Two of these hold an overhead crane runway under a steel arm, one on each edge of the arm's lower flange. Measure from the arm's centreline and the flange's underside. The flange is 82 mm wide and 8 mm thick, with a 5 mm web in the middle. Under it lies a saddle, 150 mm long across the arm and 50 mm wide, whose top touches the flange. An M12 bolt, 55 mm from the centreline and outside the flange, runs down through the saddle into a nut in the runway and draws the claw down with about 40 kN. The claw must bear on the flange and on the saddle, so that the bolt clamps both. The crane's own pull is 3.2 kN per claw. It must go on from the side after the runway is lifted. Dry indoor use; 1,800 a year.

The bolt's preload, not the crane's load, sizes this part. The claw is a bridge: its toe lies 14 mm deep on the flange, its heel stands on the saddle, and the bolt pulls between them.

With the contacts 21 and 14.5 mm from the bolt, the toe takes 40 x 14.5 / 35.5 = 16.3 kN. That bends the section at the hole by 343 Nm. A toe 20 mm thick and 36 mm wide, less the 13 mm hole, has 1,533 mm³, so the stress is 224 MPa. S235 would be at its limit, so I take S355.

The block is 48 x 36 x 28 mm, sawn from bright flat. One milled step, 8 mm deep like the flange, leaves an 11 mm heel that ends flush with the saddle. One drilled hole completes it, and zinc plating suits the indoor use.

The part in CadQuery (millimetres):

```python
"""Hanger claw. The heel stands on the saddle, the toe on the arm's flange.
X = 0 is the bolt's axis, 55 mm from the arm's centreline, which lies toward -X; Z = 0 is the flange's underside."""

import cadquery as cq

ARM_T = 8
CLAW_TOE, CLAW_HEEL, CLAW_W, CLAW_T, CLAW_FOOT, CLAW_HOLE = 28, 20, 36, 28, 11, 13

result = (
    cq.Workplane("XZ")
    .moveTo(-CLAW_TOE, ARM_T)
    .lineTo(CLAW_HEEL - CLAW_FOOT, ARM_T)
    .lineTo(CLAW_HEEL - CLAW_FOOT, 0)
    .lineTo(CLAW_HEEL, 0)
    .lineTo(CLAW_HEEL, CLAW_T)
    .lineTo(-CLAW_TOE, CLAW_T)
    .close()
    .extrude(CLAW_W / 2, both=True)
    .cut(cq.Workplane("XY").circle(CLAW_HOLE / 2).extrude(CLAW_T))
)
```
